Behind the spar of a survey drone's wing, the thin lined skins need a support 160 mm from the centreline, one on each side. Positions are in the wing's section: y aft, z up from the chord plane.

- Hold the skins' shape under about 23 N of air load on this bay at 3.8 g.
- Start at the spar's rear wall. Its aft face is at y = −29, it is 4 mm thick, and it has a slot 3.2 mm wide and 6.2 mm high centred on z = 3.
- Stay between the skins' inner faces: z = −7.8 to +15.9 at y = −29, closing to −0.3 to +2.1 at y = 110. The trailing edge is at y = 126.
- Let four 4.5 mm power leads and a signal bundle pass side by side, over about 29 mm centred on y = −6, z = 4.5.
- 200 a year; flat sheet can be laser-cut.

With only 23 N to carry, this rib is there to hold a shape, so 3 mm birch plywood cut by laser is enough. The edges stay 0.08 mm clear of the lined skins for glue.

A tab 6 mm high enters the wall's slot by 3.7 mm. It sets height and position, and stops 0.3 mm short of the wall's far face, so nothing sticks into the spar box.

The leads pass through one slot of 32 × 13 mm with round ends. It leaves at least 3.7 mm of wood above and 4.5 mm below, and 7 mm between the slot and the spar wall.

The rib ends at y = 104, where it is still 3.7 mm high. Farther aft it would taper to a sliver that breaks in handling, and the skins there are close enough to support each other.

CAD program (FreeCAD, mm):

```python
"""Second rib, drawn flat: X is the wing section's y (aft), Y is its z (up), and Z runs through the rib's thickness."""

import math
import FreeCAD as App
import Part
from FreeCAD import Vector

BOND, THIN_BOND = 0.15, 0.08  # glue lines
SEAM = 0.3  # gap between pieces that come apart
JOINT_X, TIP_X = 447, 1290
CENTRE_ROWS = [(0, -107, 141, 26), (JOINT_X, -107, 100, 26)]  # x, leading edge, trailing edge, thickness
OUTER_ROWS = [CENTRE_ROWS[1], (TIP_X, -114, 20, 17)]
CAMBER = 0.16  # of the thickness
TRAILING = 1.0  # thickness of the trailing edges
SKIN, LINER_T = 0.95, 0.2
SHELL = SKIN + BOND + LINER_T
UNDER_SKIN = SHELL + THIN_BOND  # how far ribs and webs stay under the surface
PLY = 3
PLY_THICK = 4
SPAR_Y = -42
SLEEVE_D = 18
WEB_FACES = (SPAR_Y - SLEEVE_D / 2, SPAR_Y + SLEEVE_D / 2 + PLY_THICK)  # aft faces of the front and rear webs
CENTRE_RIBS = (62, 160, 255, 350)
TAB_H, TAB_Z = 6, 3  # each rib has a tab in a slot of its web
DUCT_Y, DUCT_Z = -6, 4.5  # cable way through the centre ribs
AILERON_HINGE = ((457, 44), (1100, 3))
HINGE_GAP = 2.3


def between(rows, at):
    """The sizes at a station on the straight line through two rows."""
    a, b = rows
    return [p + (q - p) * (at - a[0]) / (b[0] - a[0]) for p, q in zip(a[1:], b[1:])]


def foil_z(s, side, thick, camber=CAMBER):
    """Height of the upper (1) or lower (-1) surface of a NACA four-digit section at the share s of its chord."""
    half = 5 * thick * (0.2969 * math.sqrt(s) - 0.126 * s - 0.3516 * s ** 2 + 0.2843 * s ** 3 - 0.1036 * s ** 4) + s * TRAILING / 2
    return camber * thick * (1 - ((s - 0.4) / (0.4 if s < 0.4 else 0.6)) ** 2) + side * half


def foil_points(lead, trail, thick, side, wall=0.0, upto=1.0, camber=CAMBER):
    """(y, z) along one surface from the leading edge aft, one wall under it."""
    spot = lambda s: Vector(lead + s * (trail - lead), foil_z(s, side, thick, camber), 0)
    points = [(lead + wall, 0.0)]
    for k in range(1, 19):
        s = upto * (1 - math.cos(math.pi * k / 36))
        way = (spot(s + 1e-4) - spot(s - 1e-4)).normalize()
        points.append((spot(s).x + side * wall * way.y, spot(s).y - side * wall * way.x))
    return points


def foil_curve(points):
    curve = Part.BSplineCurve()
    curve.interpolate(Points=[Vector(y, z, 0) for y, z in points], Parameters=[float(k) for k in range(len(points))])
    return curve.toShape()


def foil(lead, trail, thick, wall=0.0, camber=CAMBER):
    """A whole section; with a wall, the room inside, which stops where it gets too thin."""
    upto = 1 - (2 * wall + 0.6) / (2.3 * thick) if wall > 0 else 1
    upper, lower = (foil_points(lead, trail, thick, side, wall, upto, camber) for side in (1, -1))
    end = Part.LineSegment(Vector(*upper[-1], 0), Vector(*lower[-1], 0)).toShape()
    return Part.Wire([foil_curve(upper), end, foil_curve(lower[::-1])])


def wing_sizes(x):
    return between(CENTRE_ROWS if abs(x) <= JOINT_X else OUTER_ROWS, abs(x))


def rib_face(x):
    return Part.Face(foil(*wing_sizes(x), UNDER_SKIN))


def slot_face(x, y, length, width):
    r = width / 2
    h = length / 2 - r
    return Part.Face(Part.Wire([
        Part.LineSegment(Vector(x - h, y - r, 0), Vector(x + h, y - r, 0)).toShape(),
        Part.Arc(Vector(x + h, y - r, 0), Vector(x + h + r, y, 0), Vector(x + h, y + r, 0)).toShape(),
        Part.LineSegment(Vector(x + h, y + r, 0), Vector(x - h, y + r, 0)).toShape(),
        Part.Arc(Vector(x - h, y + r, 0), Vector(x - h - r, y, 0), Vector(x - h, y - r, 0)).toShape(),
    ]))


x = CENTRE_RIBS[1]
duct = True
thickness = PLY

(x0, y0), (x1, y1) = AILERON_HINGE
back = y0 + (y1 - y0) * (x + PLY - x0) / (x1 - x0) - HINGE_GAP - BOND - PLY - 0.03 if x0 < x < x1 else wing_sizes(x)[1] - 22

piece = rib_face(x + thickness).extrude(Vector(0, 0, thickness))
piece = piece.common(Part.makeBox(back - WEB_FACES[1], 60, thickness, Vector(WEB_FACES[1], -30, 0)))
tab = PLY_THICK - SEAM
piece = piece.fuse(Part.makeBox(2 * tab, TAB_H, thickness, Vector(WEB_FACES[1] - tab, TAB_Z - TAB_H / 2, 0))).removeSplitter()
if duct:
    piece = piece.cut(slot_face(DUCT_Y, DUCT_Z, 32, 13).extrude(Vector(0, 0, thickness)))

result = piece
Part.show(result)
```
